A pump on a reagent bottle draws through a telescopic tube, set by hand to the bottle's depth. This part joins the two sections: it is fixed in the inner one, and the outer one slides on it and seals.

Requirements, with the inner section's lower end as datum:

- Inner section: FEP, 6 mm outside, 4.5 mm bore, square end.
- Outer section: FEP, about 6 g, 6.9 mm plain bore, reaching above and below the datum. It must slide freely past the inner section's end.
- The joint may stand above the liquid, so it must not draw air at the suction of a 240 mm water column.
- The outer section stays where it is set, and moves with a hand pull under 30 N. That pull must not draw the part out of the inner section.
- Pushed fully together, the part lands on a ledge in the outer section with a 5.2 mm opening.
- The passage above narrows to 2.5 mm; this part must not be narrower.
- Water, ethanol, bleach; 15 to 40 °C in use, 121 °C in the autoclave.
- 20,000 pieces a year.

Both joints depend on interference, so the part is moulded in FEP like the tubes. All three then grow alike with heat, and FEP bears the reagents and 121 °C.

The lower end is a skirt about 0.8 mm thick with a 7.1 mm lip, 0.2 mm over the outer section's bore. Being hollow, it can yield inward as it slides. It has to hold back only 0.24 m × 9.8 kPa/m = 2.4 kPa. The drag is estimated at 20 N, still to be tested; the outer section weighs about 0.06 N, so it stays put. A 6.84 mm band above the lip guides it.

The spigot is 4.7 mm in diameter in a 4.5 mm bore. A 5 mm barb resists the pull, and a plain land beyond it seals. The barb swells the inner tube to about √(6² − 4.5² + 5²) = 6.4 mm, which still clears the 6.9 mm bore.

The passage is at least 2.8 mm wide. The skirt's end spans 5.5 to 6.5 mm, so it lands on the ledge and not in its opening.

The part in build123d (millimetres):

```python
"""Tube gland. Origin on the inner section's lower end. Its thin skirt seals and slides in the outer section."""

from build123d import *

PRESS, RING = 0.2, 0.15  # fluoropolymer joints: interference on the diameter, and height of a barb
INNER_BORE = 4.5
OUTER_BORE = 6.9
GLAND_H, GLAND_BAND, GLAND_SPIGOT_L, GLAND_LAND_Z, GLAND_BORE = 3.5, 1.2, 8, 4, 3


def profile(points, plane=Plane.XZ):
    """A closed outline; a third number rounds that corner."""
    with BuildSketch() as outline:
        Polygon(*[p[:2] for p in points], align=None)
        for x, y, radius in (p for p in points if len(p) == 3):
            fillet(outline.vertices().sort_by_distance((x, y, 0))[0], radius)
    return plane * outline.face()


band_r, lip_r, spigot_r, bore_r, top = OUTER_BORE / 2 - 0.03, (OUTER_BORE + PRESS) / 2, (INNER_BORE + PRESS) / 2, GLAND_BORE / 2, GLAND_SPIGOT_L
with BuildPart() as gland:
    revolve(profile([(lip_r - 0.8, -GLAND_H), (lip_r - 0.3, -GLAND_H), (lip_r, 0.7 - GLAND_H), (lip_r, 1 - GLAND_H), (band_r, 1.4 - GLAND_H), (band_r, -GLAND_BAND), (band_r - 0.05, 0), (spigot_r, 0), (spigot_r, 1.5), (spigot_r + RING, 2),
                     (spigot_r, GLAND_LAND_Z), (spigot_r, top - 1.2), (spigot_r - 0.25, top), (bore_r - 0.1, top), (bore_r, -GLAND_BAND), (lip_r - 0.9, -GLAND_BAND)]), Axis.Z)

result = gland.part
```
